A truck's two-wheel drive unit rocks sideways on a lengthwise pin so that both tyres touch the floor. Two of these parts, one ahead of the steering stem and one behind, hold the pin on the unit's frame.

Datum: top face of the frame, a flat 8 mm steel plate 136 mm above the floor.
- Pin: 12 mm across, 20 mm up, and square to the part.
- Stem: 36 mm across, between the two parts.
- A fixed plate lies 40 mm up, across the whole width. The unit must rock at least 4 degrees each way beneath it.
- Worst load, in an emergency stop: 10 kN vertically at the pin and 2.6 kN along it.
- Permanently joined to the frame.
- Yearly need: 400.

A plain upright plate does the job: 12 thick, 68 wide and 37 high, with one hole. The 10 kN bears on 12 × 12 mm of the hole at 70 MPa. The push along the pin bends the plate at its foot by 2.6 kN × 20 mm, about 32 MPa over the 68 mm width.

Height is a compromise. The top leaves 11 mm of steel over the hole and 3 mm to the fixed plate. With its corners rounded to 3 mm, the lug tilts a little over 5 degrees before it touches.

S355 plate is laser-cut and welded to the frame. Welding would pull the two holes out of line, so they are cut small and reamed together afterwards. Powder coat covers the finished frame, but the reamed holes are plugged first, as a coat inside them would keep the pin out.

CAD program (CadQuery, mm):

```python
"""Rocking lug. z = 0 is the floor; the frame's top face is at z = 136."""

import cadquery as cq

STEM_END_D = 36
DRIVE_TOP = 136
ROCK_Z = 156
ROCK_D = STEM_END_D / 3
ROCK_LUG_T = 12

result = (
    cq.Workplane("XY", origin=(0, 0, DRIVE_TOP))
    .box(ROCK_LUG_T, 2 * 34, ROCK_Z + 17 - DRIVE_TOP, centered=(True, True, False))
    .edges("|X and >Z")
    .fillet(3)
    .faces(">X")
    .workplane(origin=(0, 0, ROCK_Z))
    .hole(ROCK_D)
)
```
